- The arm behind a laser head on which two adjusting screws and two return springs act.
- Datum: lift screw's axis, x forward; z up from the head's underside.
- Head: underside starts at x 31, M4 threads at x 38 and 51, y 0. Its rear panel reaches back to x 28.
- Lift ball touches at z 1.5; a spring shoe presses down at z 4.5.
- Yaw ball touches at x 13, y -5, z 7; a plunger presses at y 6.5.
- Both balls run on hardened discs, 11 x 1.5 mm, bonded into this part. They wander 4.5 mm each way.
- Room: walls at y ±11.5 and x -7.5; a plate 9.5 mm below the head's underside. The arm moves 4.5 mm up, down and sideways.
- Springs: 24 N down, 32 N sideways. The head's weight and a hand on it add a net 50 N upward at the lift ball.
- 200 a year.

Clearance sets the section. The plate lies 9.5 mm below the head and the arm drops 4.5 mm, so a 4.5 mm tongue still clears it by 0.5 mm. That is why the two M4 screws are countersunk. A width of 13 mm leaves 5 mm to each wall for 4.5 mm of swing.

The arm is milled from 7075. Bending is greatest where the head's edge begins: 50 N x 31 mm / (13 x 4.5² / 6) = 35 MPa, far below yield.

Behind the head the arm steps up to a 3 mm tip between lift ball and shoe, and a post carries the yaw disc. The post's near side is cut back 1.5 mm to put that disc at y -5. Both discs lie flush in 11.1 mm recesses, 1.5 mm deep; with 5.5 mm of radius, the balls stay on them at full travel.

The model, in CadQuery:

```python
"""Tail. Here z counts from the tongue's underside, 4.5 mm below the head's underside."""

import cadquery as cq

CLEAR = {2.5: 2.7, 3: 3.4, 4: 4.5}
CSINK_D = 9.2
BOND = 0.1
YAW_X, YAW_Z = 13, 34
TAIL_Z, TAIL_W, TONGUE_T, TIP_Z, POST_H = 22.5, 13, 4.5, (6, 9), 19
HEEL_X, POST_X, TONGUE_END, TAIL_R = 8.5, (6, 26), 58, 1.7
TAIL = [(-TAIL_W / 2, TIP_Z[0]), (HEEL_X, TIP_Z[0], TAIL_R), (HEEL_X, 0), (TONGUE_END, 0), (TONGUE_END, TONGUE_T),
        (POST_X[1], TONGUE_T, TAIL_R), (POST_X[1], POST_H), (POST_X[0], POST_H), (POST_X[0], TIP_Z[1], TAIL_R), (-TAIL_W / 2, TIP_Z[1])]
TAIL_RELIEF, TAIL_WEB_Y, TAIL_SCREWS = (POST_X[0], 21), -5, [(38, 0), (51, 0)]
PAD_D, PAD_T = 11, 1.5

half, yaw = TAIL_W / 2, YAW_Z - TAIL_Z

part = cq.Workplane("XZ").polyline([c[:2] for c in TAIL]).close().extrude(half, both=True)
for x, z, r in [c for c in TAIL if len(c) > 2]:
    part = part.edges(cq.selectors.NearestToPointSelector((x, 0, z))).fillet(r)

# Round tip
part = part.intersect(
    cq.Workplane("XY").center(TONGUE_END, 0).slot2D(2 * TONGUE_END + TAIL_W, TAIL_W).extrude(POST_H)
)

# Relief beside the web
part = part.cut(
    cq.Workplane("XY", origin=(TAIL_RELIEF[0], -half, 0))
    .box(TAIL_RELIEF[1] - TAIL_RELIEF[0], TAIL_WEB_Y + half, POST_H, centered=False)
)

# Flat-bottomed pad pockets
part = part.cut(
    cq.Workplane("XY", origin=(0, 0, TIP_Z[0])).circle((PAD_D + BOND) / 2).extrude(PAD_T)
)
part = part.cut(
    cq.Workplane("XZ", origin=(YAW_X, TAIL_WEB_Y, yaw)).circle((PAD_D + BOND) / 2).extrude(-PAD_T)
)

# Screws, countersunk from below
part = (
    part.faces("<Z").workplane(origin=(0, 0, 0))
    .pushPoints(TAIL_SCREWS)
    .cskHole(CLEAR[4], CSINK_D, 90, depth=TONGUE_T)
)

result = part
```
